- Guides, carries and holds one end of a drone's 13 kg battery. The pack drops in from above and must come free at a firm pull, without tools.
- Datum: on the flat inner face of a frame beam, at the height where the pack rests; x along the face, y up, z toward the pack.
- The beam has M4 threads at (15, −29) and (−15, −42). Its top edge slopes past the datum; above it there is free space behind the face.
- The pack's wall is at z = 12 at its rim, y = 15, and leans away from the beam by 0.6° below that. Its guide ribs are 61.2 mm apart and reach down to y = −110.
- The pack stands on ribs at x = ±13 and ±25, which come down to y = 0 between z = 2.8 and the wall.
- A ledge on the pack's lid, 18 mm wide, has its top at y = 32 and its outer face at z = 2.8.
- At 3 g this end carries 190 N.
- 50,000 a year.

Support, guide and spring catch fit in one piece of PA6-GF30, moulded with the pack's side open.

The rail is 60 mm wide, so the pack's ribs run past it with 0.6 mm each side. It is 11.8 mm deep, short of the pack's leaning wall by 0.4 mm at the top and 2.1 mm at the foot. It is 170 mm long; the pack's ribs run down its upper 110 mm, so it guides the pack over the last 110 mm before the pack comes to rest. Five pockets leave a 2.5 mm back, 2.5 mm side walls and a few cross walls. The topmost of these, 3.5 mm thick, is the shelf that the pack stands on. Even at its rim, 9.3 mm out from the back, 190 N would stress it by only 190 × 9.3 / (60 × 3.5² / 6) = 14 MPa. Two seats, 4 mm thick, take the M4 screws.

The catch is a leaf 14 mm wide and 2.5 mm thick that rises from the top edge. Its barb bites 2.2 mm over the lid's ledge. Springing back that far strains the root by about 1.5 × 2.5 × 2.2 / 31² = 0.9 %, which this nylon allows. The barb slopes 45° underneath, so a firm pull pushes it aside. A radius eases the root.

The model, in CadQuery:

```python
"""Right battery rail."""

from math import radians, tan
import cadquery as cq

DRAFT = 1
WALL, ROOT_R = 2.5, 1.2  # thickness of the back and the catch; radius in the inside corners
CLEAR = {3: 3.4, 4: 4.5, 5: 5.5, 6: 6.6}  # ISO 273 medium
FITTING_FOOT = 4  # thickness under the screws' heads
RAIL_W, RAIL_LONG, RAIL_DEEP, RAIL_SCREWS = 60, 170, 11.8, ((15, -29), (-15, -42))
CATCH_W = 14
CATCH_Z = 32
CATCH_GAP = 0.3
CATCH_BITE = 2.2


def slope(degrees):
    return tan(radians(degrees))


def oblong(w, h, r):
    return cq.Sketch().rect(w, h).vertices().fillet(r)


def pocket(w, h, r, y):
    """Cut from the top down to its floor at WALL, which meets the walls in a radius."""
    return (
        cq.Workplane("XY", origin=(0, y, RAIL_DEEP))
        .placeSketch(oblong(w, h, r))
        .extrude(WALL - RAIL_DEEP, taper=DRAFT)
        .faces("<Z")
        .edges()
        .fillet(ROOT_R)
    )


def post(d, z0, z1, at, draft):
    """A round of d at z0 that narrows toward z1 by the draft, or widens if that is negative."""
    return cq.Solid.makeCone(d / 2, d / 2 - (z1 - z0) * slope(draft), z1 - z0, cq.Vector(*at, z0))


def make_right_battery_rail():
    """Guides and carries the pack. A springy catch snaps over its lid, and lets go at a firm pull on the handle."""
    hook, barb = CATCH_Z - CATCH_GAP - 0.1, CATCH_GAP + CATCH_BITE
    rail = (
        cq.Workplane("XY", origin=(0, -RAIL_LONG / 2, 0))
        .placeSketch(oblong(RAIL_W, RAIL_LONG, 5))
        .extrude(RAIL_DEEP, taper=DRAFT / 2)
    )
    for y, long in ((-11, 15), (-35.5, 29), (-72, 39), (-112, 36), (-150, 35)):
        rail = rail.cut(pocket(RAIL_W - 5, long, 3, y))
    for at in RAIL_SCREWS:
        rail = rail.union(post(10, WALL, FITTING_FOOT, at, DRAFT))
        rail = rail.cut(post(CLEAR[4], 0, FITTING_FOOT, at, -DRAFT))

    catch = (
        cq.Workplane("XY", origin=(0, (hook + 9) / 2, 0))
        .placeSketch(oblong(CATCH_W, hook + 13, 2))
        .extrude(WALL, taper=DRAFT)
    )
    # the catch's root
    root = (
        cq.Workplane("YZ")
        .polyline([(-1, 1), (3, 1), (3, WALL), (0, WALL), (-0.3, WALL + 2), (-1, WALL + 2)])
        .close()
        .extrude(CATCH_W / 2 - 0.3, both=True)
        .edges(cq.selectors.NearestToPointSelector((0, 0, WALL)))
        .fillet(ROOT_R)
    )
    nose = (
        cq.Workplane("YZ")
        .polyline([(hook, WALL), (hook + barb, WALL + barb), (hook + barb + 1, WALL + barb), (hook + 9, WALL)])
        .close()
        .extrude(CATCH_W / 2 - 1, both=True)
    )
    return rail.union(catch).union(root).union(nose)


result = make_right_battery_rail()
```
